- Holds a spur pinion against the shoulder of a vertical motor shaft; the pinion hangs at its lower end.
- Pinion's end face: Ø28 bore with a keyway 8 mm wide, whose roof is 17.3 mm from the axis. Tooth roots lie on Ø63.
- The shaft ends 27 mm inside the bore, with an M8 thread 22 mm deep in its end.
- Clamp force 20 kN.
- Bolt heads stand 26 mm below the pinion's face.
- Runs in grease at up to 5000 rpm.
- Yearly need: 200.

The shaft stops 27 mm short of the pinion's face, so nothing supports the middle of this washer. It has to bridge the bore as a small plate.

At 39 mm across it covers the keyway's corners, which reach 17.8 mm from the axis, and stays well inside the tooth roots. Half the clamp force, 10 kN, acts about 6.5 mm from its support: 65 N m. At 10 mm thick, the section through the countersink has a modulus of about 470 mm³, so it sees roughly 140 MPa, which plain C45 carries without hardening.

The M8 screw is countersunk. Nothing stands out toward the bolt heads, which keep 16 mm of room, and the cone centres the washer. An M8 × 50 then has 13 mm of thread in the shaft. It is turned from bar, with broken edges.

The part in FreeCAD (millimetres):

```python
"""Pinion washer. z = 0 lies on the pinion's end face; +z, toward the countersink, points down in the robot."""

import FreeCAD as App
import Part
from FreeCAD import Vector

BREAK = 0.5  # lead-in on turned edges and bores, and the chamfer on cut edges that a hand meets
CLEAR = {3: 3.4, 4: 4.5, 5: 5.5, 6: 6.6, 8: 9, 10: 11, 12: 13.5}
PINION_WASHER_T = 10  # it spans the pinion's bore
PINION_WASHER_D = 39
COUNTERSINK = {6: 13.5, 8: 17.9}  # ISO 10642

size = 8

washer = Part.makeCylinder(PINION_WASHER_D / 2, PINION_WASHER_T)
washer = washer.cut(Part.makeCylinder(CLEAR[size] / 2, PINION_WASHER_T))
washer = washer.makeChamfer(BREAK, [e for e in washer.Edges if isinstance(e.Curve, Part.Circle)])

# 90 degree countersink, as deep to its tip as its radius
r = COUNTERSINK[size] / 2
washer = washer.cut(Part.makeCone(0, r, r, Vector(0, 0, PINION_WASHER_T - r)))

result = washer
Part.show(result)
```
